- Sole support of a pouch conveyor inside a packer's slide-out pan.
- Datum: the first of two M4 nuts in the pan's flat floor; x right, y back, z up, in mm. The second nut is at (0, 72, 0).
- The conveyor's side plate lies in a plane that rises to the left at 45°. Two M4 screws enter it at (-90.7, 70.5, 66.1) and (-142.4, 2.3, 117.8), from below.
- The conveyor weighs about 1 kg. Its free end, 224 mm left of the datum and 148 mm in front of it, may be pressed down with 20 N when a strip is pulled off.
- Dry room.
- 150 a year.

The conveyor leans at 45° and the floor is flat, so a single bend joins them. The stand is 2 mm DC01 with a zinc finish, laser cut and folded once. It has a leg about 178 mm long at 45° and a short foot under the two nut screws.

It is 100 mm wide. That covers both conveyor screws, which lie 68 mm apart across it, with about 15 mm of edge beyond each.

At the bend, 20 N at the conveyor's end and the conveyor's own weight make about 4.7 N m. On a 100 x 2 mm section (67 mm³) that is 71 MPa. The conveyor's end also lies 184 mm in front of the stand's middle, so the 20 N twist the leg with about 2.6 N m (20 N x 0.184 m x cos 45°). That adds about 20 MPa of shear, and makes about 79 MPa in all. It doesn't yield, but it springs: the far end moves several millimetres under the hand. One simple bracket is accepted at that price.

The model, in FreeCAD:

```python
"""Conveyor stand. The brief's datum, the first nut, lies at (70, 190, 143) here, on the top face of the pan's floor; the axes point the same ways."""

import math
import FreeCAD as App
import Part
from FreeCAD import Vector

PLATE = 2
CLEAR = {2.9: 3.2, 3.5: 3.9, 4.2: 4.6, 3: 3.4, 4: 4.5, 5: 5.5, 6: 6.6, 8: 9}
SLOT_AT = (-191, 443)
SLOPE = 45
FILM_Y = 385
PACKER_FLOOR = 141
NIP_X = -30
NIP_Z = SLOT_AT[0] + SLOT_AT[1] - NIP_X  # height of the sealing rollers' nip, from which the conveyor is placed
FOAM_AT = (95, -32)
CONVEYOR_ANGLE = 43
CONVEYOR_HALF = 42
CONVEYOR_PLATE = 3
FOAM_Y = -42.5
TIE_X = (90, 190)

SEALER = App.Placement(Vector(NIP_X, FILM_Y, NIP_Z), App.Rotation(Vector(0, 1, 0), SLOPE))
CONVEYOR = (
    SEALER
    * App.Placement(Vector(*FOAM_AT, 0), App.Rotation(Vector(0, 0, 1), 180 + CONVEYOR_ANGLE))
    * App.Placement(Vector(0, -FOAM_Y, 0), App.Rotation())
)
CHASSIS_FOOT = PACKER_FLOOR + PLATE
STAND_FOOT_SCREWS = [(70, y) for y in (190, 262)]

leg = NIP_X + NIP_Z - (CONVEYOR_HALF + CONVEYOR_PLATE + PLATE / 2) / math.cos(math.radians(SLOPE))  # x + z along its middle
foot, top = CHASSIS_FOOT + PLATE / 2, 270
front, back = 176, 276
end = STAND_FOOT_SCREWS[0][0] + 14

# Half the sheet's thickness, square to the leg and along the mitre of the bend
across = Vector(math.sin(math.radians(SLOPE)), 0, math.cos(math.radians(SLOPE))) * (PLATE / 2)
mitre = Vector(math.tan(math.radians(SLOPE / 2)), 0, 1) * (PLATE / 2)
tip = Vector(leg - top, front, top)
bend = Vector(leg - foot, front, foot)
inside, outside = bend + mitre, bend - mitre

profile = Part.makePolygon([
    tip + across,
    inside,
    Vector(end, front, foot + PLATE / 2),
    Vector(end, front, foot - PLATE / 2),
    outside,
    tip - across,
    tip + across,
])
stand = Part.Face(profile).extrude(Vector(0, back - front, 0))

# Round the bend, inside and outside
for corner, radius in ((inside, PLATE), (outside, 2 * PLATE)):
    middle = corner + Vector(0, (back - front) / 2, 0)
    stand = stand.makeFillet(radius, [e for e in stand.Edges if (e.CenterOfMass - middle).Length < 0.01])

holes = [Part.makeCylinder(CLEAR[4] / 2, 4, Vector(x, y, foot - 2)) for x, y in STAND_FOOT_SCREWS]
for x in TIE_X:
    hole = Part.makeCylinder(CLEAR[4] / 2, 8, Vector(x, 0, -CONVEYOR_HALF - 8))
    holes.append(hole.transformed(CONVEYOR.toMatrix()))
for hole in holes:
    stand = stand.cut(hole)

result = stand
Part.show(result)
```
